Under the belt case of an electric cylinder is a round window, through which a fitter leads the belt onto its pulley and feels its tension. It needs a removable cover. Dimensions are from the window's centre.

- The window is 46 mm across, in a flat underside.
- On one side the case ends at 35 mm; it is 82 mm wide there.
- On the other side a round flange lies on the same underside. Its edge comes to 27.5 mm.
- Two M5 screws that hold the case together come out at 29 mm towards the case's end, 20 mm to either side of the middle line. They may clamp one more thin piece.
- No load but its own weight; it keeps fingers and dust out.
- Indoor use, 300 a year.

With no load to carry, a flat plate is enough. I cut it by laser from 3 mm aluminium 6061, then tumble and anodise it. That is stiff enough to lie flat between two screws at one end.

Lengthwise the room is tight. The plate starts 27 mm from the window's centre, which overlaps the window's edge by 4 mm and leaves 0.5 mm to the round flange. It ends flush with the case at 35 mm, so it is 62 mm long. Across, 56 mm overlaps the window by 5 mm on each side.

Two 5.5 mm holes take the case's own M5 screws, so the cover needs no extra fasteners. They lie 6 mm from the end, and an 8.5 mm screw head still rests wholly on the plate. The corners are rounded to 5 mm.

The part in FreeCAD (millimetres):

```python
"""Belt cover. Closes the window through which the belt is led onto the motor's pulley, and its tension is felt.

The window's centre lies at x = 77, y = 0, and the case's end at x = 112. The face at z = 0 lies against the case's underside.
"""

import FreeCAD as App
import Part
from FreeCAD import Vector

CLEARANCE = {3: 3.2, 4: 4.5, 5: 5.5, 6: 6.6, 8: 9}
CASE_TAIL = 112
CASE_CORNER = 5
COVER_SIZE = (62, 56, 3)
CASE_SCREWS = [(106, y) for y in (-20, 20)]

cover = Part.makeBox(*COVER_SIZE, Vector(CASE_TAIL - COVER_SIZE[0], -COVER_SIZE[1] / 2, 0))
corners = [e for e in cover.Edges if e.BoundBox.ZLength > COVER_SIZE[2] / 2]
cover = cover.makeFillet(CASE_CORNER, corners)
for x, y in CASE_SCREWS:
    cover = cover.cut(Part.makeCylinder(CLEARANCE[5] / 2, COVER_SIZE[2] + 2, Vector(x, y, -1)))

result = cover
Part.show(result)
```
